- End frame of a pleated cover over a guide rail and rack. The cover must come off for cleaning without a tool.
- Datum: the line through two fixed pegs, 120 mm apart. Each has an 8 mm shoulder, 3.3 mm long, and an 11 mm head.
- The cover's cuff is glued to the frame. It is an upturned U, 234 mm wide and 56 mm high, with its top 22 mm above the datum.
- The rack passes beneath, with its top 14 mm below the datum; the rail lies lower.
- Walls stand 4 mm to either side of the cuff.
- Pull: a 1.3 kg cover at 0.9 g, about 12 N. Steel dust.
- 960 a year.

Hanging beats screwing here. Two slots, open at the bottom, drop over the pegs, and the frame lifts off after 14 mm. The slots are 8.5 mm wide for the 8 mm shoulders, while the 11 mm heads keep the frame from being pulled off. With 12 N to hold, gravity is enough.

The sheet is 3 mm S235. On a 3.3 mm shoulder that leaves 0.3 mm for the powder coat and free movement; thinner sheet would rattle.

The outline follows the cuff: a bar 234 mm wide and 32 mm high, with a 12 mm leg at each end that runs down 24 mm to back the cuff's sides. Between the legs the bar ends 10 mm below the datum, 4 mm clear of the rack. Above each slot, 18 mm of steel remains.

It is flat, with no bends or threads, so 960 a year are quickly nested and laser-cut.

CAD program (OpenSCAD, mm):

```openscad
// Y bellows frame. Heights are from the floor: the line through the two pegs lies at z = 690, with x = 0 midway between them.

$fn = 96;

DECK_Z = 715;
TROUGH_X = 762;
STRIP_X = 1000;
STOUT = 3;
SEAT_Z = 643;
SHOULDER = 3;
GUIDE_TOP = 40;
PLEATS_HIGH = 56;
PEG_D = 8;  // shoulder of a bellows peg
PEG_PITCH = 120;
SADDLE_T = 20;
SADDLE_Z = SEAT_Z + GUIDE_TOP - SHOULDER;

BELLOWS_X = [TROUGH_X, STRIP_X - 4];
FRAME_PEG_Z = SADDLE_Z + SADDLE_T / 2;

half = (BELLOWS_X[1] - BELLOWS_X[0]) / 2;
top = DECK_Z - STOUT;
low = top - PLEATS_HIGH;
leg = 12;
eps = 0.01;

// Slots, open below, by which a bellows frame hangs on its pegs: it lifts off with its bellows, and needs no tool.
module hooks(places, z, low) {
    r = PEG_D / 2 + 0.25;
    round_r = 2;
    for (a = places)
        translate([a, 0])
            hull() {
                for (side = [-1, 1])
                    translate([side * (r - round_r), z + PEG_D / 2 - round_r])
                        circle(r = round_r);
                translate([-r, low - eps])
                    square([2 * r, z + PEG_D / 2 - round_r - low + eps]);
            }
}

module frame() {
    rotate([90, 0, 0])
        linear_extrude(STOUT)
            difference() {
                polygon([
                    [-half, top], [half, top],
                    [half, low], [half - leg, low],
                    [half - leg, SADDLE_Z], [leg - half, SADDLE_Z],
                    [leg - half, low], [-half, low]
                ]);
                hooks([-PEG_PITCH / 2, PEG_PITCH / 2], FRAME_PEG_Z, SADDLE_Z);
            }
}

frame();
```
